In a compression driver, this ring leads magnetic flux from a ferrite magnet across a narrow gap to the centre pole. It also positions the diaphragm. The datum is the driver's axis and the plate's outer face, which must be flush with the pole's end. The pole is 34.9 mm in diameter and ends 4 mm above the magnet. The magnet, 100 mm outside and 45 mm inside, is glued to the back.

The voice coil is 35.5 mm inside and 0.3 mm thick, and hangs 3.5 mm into the gap. It needs 0.3 mm of air on both sides. The diaphragm's carrier lies on the outer face, with a locating spigot 47.9 mm in diameter and 0.8 mm long. Four M3 screws on a 62 mm circle clamp carrier and cover, entering 3.5 mm. Knocks of 30 g must not shift the coil. Yearly quantity: 2,000.

Flux needs iron, so the ring is mild steel S235, zinced. It is 4 mm thick to end flush with the pole, and 96 mm outside, slightly smaller than the magnet.

The bore follows from the coil: 35.5 mm, plus 0.3 mm of winding and 0.3 mm of air on each side, gives 36.7 mm. Between bore and pole the gap is then 0.9 mm.

With so little air, centring matters most. A register 48 mm across and 1 mm deep takes the diaphragm's spigot with 0.1 mm of play in diameter, and 0.2 mm of depth to spare. I cut register and bore in one set-up, so they share an axis. The outer face is machined too, since it sets the diaphragm's height.

Four M3 threads go right through on the 62 mm circle. The screws enter 3.5 mm of the 4 mm and so stay off the brittle magnet.

CAD program (OpenSCAD, mm):

```openscad
/* Gap plate. z = 0 is the back, on the magnet; the outer face, the datum, is at z = 4. */

$fn = 192;

POLE_PLATE_D = 96;
GAP_PLATE_T = 4;
DOME_D = 35.5;
DOME_AIR = 0.3;
FOIL = 0.3;
COVER_PCD = 62;
REGISTER_D = 48;
REGISTER_DEEP = 1;
DOME_GAP_D = DOME_D + 2 * (FOIL + DOME_AIR);

eps = 0.01;

module plate() {
    difference() {
        cylinder(d = POLE_PLATE_D, h = GAP_PLATE_T);

        translate([0, 0, -eps])
            cylinder(d = DOME_GAP_D, h = GAP_PLATE_T + 2 * eps);

        translate([0, 0, GAP_PLATE_T - REGISTER_DEEP])
            cylinder(d = REGISTER_D, h = REGISTER_DEEP + eps);

        for (a = [45 : 90 : 315])
            rotate([0, 0, a])
                translate([COVER_PCD / 2, 0, -eps])
                    cylinder(d = 3, h = GAP_PLATE_T + 2 * eps);  // M3
    }
}

plate();
```
